Please design the first reduction gear behind the motor in a robot's wheel drive. It idles on a fixed 2 mm steel pin.

Take the gearbox floor as datum; the cover is at 12 mm, and a 0.6 mm boss round the pin stands on each. The motor's acetal pinion has 12 teeth of module 0.5, shifted +0.3, and lies 11 mm away between 6.6 and 11.4 mm. Your gear must pass the drive on to an acetal wheel with 34 teeth of module 0.6, shifted -0.3, which lies 14.4 mm away between 0.8 and 5.2 mm. All teeth have a 20° pressure angle.

The motor turns at about 4,900 rpm. At the drive's peak your gear carries 22 N·mm, before losses. The box is greased and closed, but the robot works in damp rooms. Two go into each robot, 600,000 a year.

The centre distances settle the teeth. At module 0.5, 11 mm means 44 teeth in the pair, so the wheel has 32. At module 0.6, 14.4 mm means 48, so the pinion has 14. The wheel is shifted -0.3 and the pinion +0.3 to suit their mates, which also thickens the small pinion's roots.

Both mates are acetal, so this gear is PA6: unlike plastics wear less on each other. The load is light, 22/4.2 = 5.2 N at the pinion's teeth.

Wheel and pinion are one injection moulding, parted where they meet, with the wheel in one mould half and the pinion in the other. The wheel is 4.4 mm wide and the pinion 6 mm. Together they are 10.4 mm long, with 0.4 mm of end play between the bosses. The wheel is cored to a 2 mm web and a 1.4 mm rim, so that it shrinks evenly.

The bore tapers from both ends to 2.2 mm, which stays free on the pin if the nylon swells.

The model, in CadQuery:

```python
"""First gear, drawn upside down: z = 0 is the wheel's outer face, 11.2 mm above the gearbox floor, and z points down to the floor."""

import math
import cadquery as cq

BOX_H = 12
GEAR_GAP, GEAR_W, GEAR_PIN, GEAR_SHIFT, BACKLASH = 0.8, 4.4, 2, 0.3, 0.15
GEAR_L = BOX_H - 2 * GEAR_GAP
WHEEL_STAGES = [(0.5, 12, 32), (0.6, 14, 34), (0.7, 12, 37), (0.8, 12, 36)]  # module, pinion, wheel: 60 to 1


def polar(r, angle):
    return r * math.cos(math.radians(angle)), r * math.sin(math.radians(angle))


def teeth(module, count, shift, z=0):
    """Involute teeth of 20 degrees; the first points along +x."""
    angle, pitch_r = math.radians(20), module * count / 2
    base, root, tip = pitch_r * math.cos(angle), pitch_r - module * (1.25 - shift), pitch_r + module * (1 + shift)

    def half(r):
        roll = math.acos(min(base / r, 1))
        return math.degrees((math.pi / 2 + 2 * shift * math.tan(angle) - BACKLASH / 2) / count + math.tan(angle) - angle - math.tan(roll) + roll)

    radii = (root, (max(base, root) + tip) / 2, tip)
    outline = cq.Workplane("XY", origin=(0, 0, z)).moveTo(*polar(root, -half(root)))
    for k in range(count):
        middle = 360 * k / count
        rise, fall = ([polar(r, middle + way * half(r)) for r in radii] for way in (-1, 1))
        outline = (
            outline.threePointArc(rise[1], rise[2])
            .lineTo(*fall[2])
            .threePointArc(fall[1], fall[0])
            .lineTo(*polar(root, middle + 360 / count - half(root)))
        )
    return outline.close()


def bore(d, z0, z1, slope=0.01, lead=0.2):
    """A hole from z0 to z1 with a lead-in chamfer at its mouth."""
    way, end = math.copysign(1, z1 - z0), d / 2 - abs(z1 - z0) * slope
    return (
        cq.Workplane("XZ")
        .polyline([(0, z0), (d / 2 + lead, z0), (d / 2, z0 + way * lead), (end, z1), (0, z1)])
        .close()
        .revolve(360, (0, 0, 0), (0, 1, 0))
    )


# A gear from z = 0, cored out between hub and rim
module, _, count = WHEEL_STAGES[0]
hub_d = 5.4
core = cq.Workplane("XY").circle((module * (count - 3.1) - 2.8) / 2).circle(hub_d / 2).extrude(GEAR_W - 2)
gear = teeth(module, count, -GEAR_SHIFT).extrude(GEAR_W).cut(core)

module, count, _ = WHEEL_STAGES[1]
gear = gear.union(teeth(module, count, GEAR_SHIFT, GEAR_W).extrude(GEAR_L - GEAR_W))

for mouth in (0, GEAR_L):
    gear = gear.cut(bore(GEAR_PIN + 0.2 + round(abs(mouth - GEAR_W) / 50, 2), mouth, GEAR_W))

result = gear
```
